- Two of these hold up the lid of a floor robot, one under each hinge. 600 a year.
- Datum: the front edge and top face of the 5 mm mild steel bridge plate that carries the post.
- Hinge pin: crosswise, about 66 mm ahead of the edge and 124 mm above the plate.
- Hinge leaf: 48 mm wide. It sits on a face 6 mm behind the pin that leans rearward about 7 degrees toward its top. Two M4 screws, 32 mm apart, lie 15 mm below the pin and are driven from the front.
- Lid: opens 85 degrees. When it is shut, its tail ends about 39 mm behind the pin and 9 to 12 mm above it. As it opens, the tail sweeps down through the space behind and below the pin.
- Load: someone leans on the open lid with 50 N, 300 mm above the pin, shared by two posts.
- Dry to damp.

The straight line from the bridge to the hinge runs through the space that the lid's tail needs. So the post goes round it: 40 mm up from the bridge, then forward on a slant under the sweep, then up again to the hinge. That is one strip with two bends, laser-cut from 5 mm mild steel and pressed on the brake.

Mild steel welds directly to the bridge and is coated with it. At 5 mm it also holds M4 threads without nuts, which matters because the screws come from the front and nobody can reach behind.

The strip is 50 mm wide, just over the hinge leaf. The foot is loaded most: 25 N x (300 + 124) mm = 10,600 N mm, over 50 x 5² / 6 = 208 mm³, gives 51 MPa. The slanted part passes roughly 15 mm below the tail at its lowest.

CAD program (build123d, mm):

```python
"""Hinge post. It stands on the bridge, and reaches forward under the sweep of the lid's tail.
The origin lies on the floor under the robot, and -x is forward: the bridge's front edge is at x = 134 and its top face at z = 929. The post's middle is at y = 0."""

import functools
import math
from build123d import *

TOWER = ((90, -341, 333, 295, 5.2, 6), (240, -342, 328, 291, 5.2, 6), (390, -342, 321, 284, 4.7, 5.6),
         (540, -335, 306, 271, 3.9, 5.4), (690, -324, 293, 255, 3.1, 5.4), (820, -314, 278, 239, 2.9, 5.6),
         (910, -305, 266, 226, 2.8, 5.8), (970, -297, 250, 215, 2.6, 5.4), (1015, -291, 245, 207, 2.5, 5.2),
         (1040, -275, 240, 201, 2.5, 5), (1056, -236, 165, 190, 2.5, 3.6), (1070, -192, 75, 170, 2.5, 2.9),
         (1077, -132, 10, 100, 2.2, 2.2), (1079, -72, -32, 25, 2, 2), (1079, -20, -68, -40, 2, 2))
SIDE_BOW = 0.025                          # the sides are slightly crowned in plan
WALL = 3
GLUE = 0.1                                # bond line behind a cover
HINGE_X = 70
HINGE_PITCH = (32, 15)
LEAF_T = 4
PIN_OFF = {-1: 6, 1: 8}
LID_PLATE = (152, 32)
LID_BED = 0.2
SCOOP_TOP, SCOOP_KNEE, SCOOP_END, SCOOP_DEPTH = 912, 868, 700, 21
SCOOP_HALF, SCOOP_TAPER, SCOOP_BLEND = 116, 0.14, 42
BEND_R = {1.5: 2, 2: 2.5, 3: 4, 4: 5, 5: 7}           # inside radius for each sheet
PLATE = 5                                 # thickness of the post, the bridge and the frame under the lid
FRAME_TOP = 924
BRIDGE_FRONT = 134
UP = (0, 0, 1)
SIDES = (-1, 1)
HANGING = (Align.CENTER, Align.CENTER, Align.MAX)


@functools.cache
def plan(rows, s):
    """The section at s, on the cubic B-spline that the rows control."""
    k = max(min(int(s), len(rows) - 4), 0)
    t = s - k
    weights = ((1 - t) ** 3, 3 * t ** 3 - 6 * t * t + 4, -3 * t ** 3 + 3 * t * t + 3 * t + 1, t ** 3)
    return [sum(w * v for w, v in zip(weights, column)) / 6 for column in zip(*rows[k:k + 4])]


def ease(value, start, end):
    t = min(max((value - start) / (end - start), 0), 1)
    return t * t * (3 - 2 * t)


def skin_point(rows, s, angle):
    """The point of the section s at that angle from the rear, with the hood's scoop sunk in."""
    z, front, rear, half, full_front, full_rear = plan(rows, s)
    c, n = math.cos(angle), math.sin(angle)
    full = full_front if c < 0 else full_rear
    reach = (abs(c) ** full + abs(n) ** full) ** (-1 / full)
    x, y = (front + rear) / 2 + (rear - front) / 2 * reach * c, half * reach * n * (1 - SIDE_BOW * (reach * c) ** 2)
    if c < 0:
        rim = SCOOP_HALF - SCOOP_TAPER * (SCOOP_TOP - z)
        x += SCOOP_DEPTH * ease(z, SCOOP_TOP, SCOOP_KNEE) * ease(z, SCOOP_END, SCOOP_KNEE) * ease(abs(y), rim, rim - SCOOP_BLEND)
    return Vector(x, y, z)


def skin_normal(rows, s, angle, step=1e-3):
    around = skin_point(rows, s, angle + step) - skin_point(rows, s, angle - step)
    return around.cross(skin_point(rows, s + step, angle) - skin_point(rows, s - step, angle)).normalized()


def last_true(test, low, high):
    for _ in range(36):
        middle = (low + high) / 2
        low, high = (middle, high) if test(middle) else (low, middle)
    return low


@functools.cache
def level(rows, z):
    return last_true(lambda s: plan(rows, s)[0] < z, -1, len(rows) - 3)


def on_skin(start, way, inset=0.0, rows=TOWER):
    """The tangent plane where a line from start leaves the skin, sunk by inset: z points out, x lies level."""
    def polar(point):
        s = level(rows, point.Z)
        _, front, rear, half, _, _ = plan(rows, s)
        along = (2 * point.X - front - rear) / (rear - front)
        return s, math.atan2(point.Y / half / (1 - SIDE_BOW * along ** 2), along)

    def inside(point):
        s, angle = polar(point)
        centre = Vector(sum(plan(rows, s)[1:3]) / 2, 0, point.Z)
        return point.Z < plan(rows, len(rows) - 3)[0] and (point - centre).length < (skin_point(rows, s, angle) - centre).length

    start, way = Vector(start), Vector(way)
    s, angle = polar(start + way * last_true(lambda t: inside(start + way * t), 0, 800))
    normal = skin_normal(rows, s, angle)
    return Plane(skin_point(rows, s, angle) - normal * inset, x_dir=Vector(UP).cross(normal), z_dir=normal)


def on_top(x, y=0, inset=0.0):
    return on_skin((x, y, 950), UP, inset)


def seated(plane, width, height, rows=TOWER, gap=GLUE / 2, rocks=False):
    """The plane moved until a pad of that size lies one gap under the cover; if it rocks, both of its ends do."""
    spots = [(u * width / 2, v * height / 2, -20) for u in (*SIDES, -0.6, 0.6) for v in SIDES]
    corners = [on_skin(plane.from_local_coords(spot), plane.z_dir, WALL + gap, rows).origin for spot in spots]
    if rocks:
        along = corners[2] + corners[3] - corners[0] - corners[1]
        plane = Plane(plane.origin, x_dir=along, z_dir=along.cross(corners[1] + corners[3] - corners[0] - corners[2]))
    return plane.offset(min((corner - plane.origin).dot(plane.z_dir) for corner in corners))


def holes(places, diameter, depth=16):
    """Holes along -z of each place, from just above it."""
    with Locations(*[place * Pos(0, 0, 1) for place in places]):
        Cylinder(diameter / 2, depth + 1, align=HANGING, mode=Mode.SUBTRACT)


def outline(points, radius=0):
    with BuildSketch(mode=Mode.PRIVATE) as sketch:
        with BuildLine():
            Polyline(*points, close=True)
        make_face()
        if radius:
            fillet(sketch.vertices(), radius)
    return sketch.sketch


def strip(centre_line, thickness):
    """The section of a bent sheet, from the corner points of its centre line."""
    line = [Vector(p) for p in centre_line]
    ways = [(b - a).normalized() for a, b in zip(line, line[1:])]
    pairs = list(zip([ways[0], *ways], [*ways, ways[-1]]))
    mitres = [Vector(UP).cross(a + b) * (thickness / 2 / (1 + a.dot(b))) for a, b in pairs]
    with BuildSketch(mode=Mode.PRIVATE) as sketch:
        add(outline([p - m for p, m in zip(line, mitres)] + [p + m for p, m in zip(line, mitres)][::-1]))
        for corner, mitre, (a, b) in list(zip(line, mitres, pairs))[1:-1]:
            inward = mitre * math.copysign(1, a.cross(b).Z)
            fillet(sketch.vertices().sort_by_distance(corner + inward)[0], BEND_R[thickness])
            fillet(sketch.vertices().sort_by_distance(corner - inward)[0], BEND_R[thickness] + thickness)
    return sketch.sketch


LID_FRAME = Location(seated(on_top(HINGE_X - HINGE_PITCH[1]), *LID_PLATE, gap=LID_BED))
HINGE_SEAT = LID_FRAME * Pos(0, -HINGE_PITCH[1], -PLATE) * Rot(0, 180, 0)
HINGE_AXIS = HINGE_SEAT * Pos(0, 0, PIN_OFF[1])
POST_SEAT = HINGE_AXIS * Rot(-90, 0, 0) * Pos(0, 0, -PIN_OFF[-1])
LEAF_HOLES = {side: [Pos(u * HINGE_PITCH[0] / 2, side * HINGE_PITCH[1], LEAF_T) for u in SIDES] for side in SIDES}

x, leg = BRIDGE_FRONT + 10, [(POST_SEAT * Pos(0, -down, -PLATE / 2)).position for down in (52, 5)]
with BuildPart() as part:
    with BuildSketch(Plane.XZ):
        add(strip([(x, FRAME_TOP + PLATE), (x, FRAME_TOP + 45), *[(p.X, p.Z) for p in leg]], PLATE))
    extrude(amount=25, both=True)
    holes([POST_SEAT * p for p in LEAF_HOLES[-1]], 4)

result = part.part
```
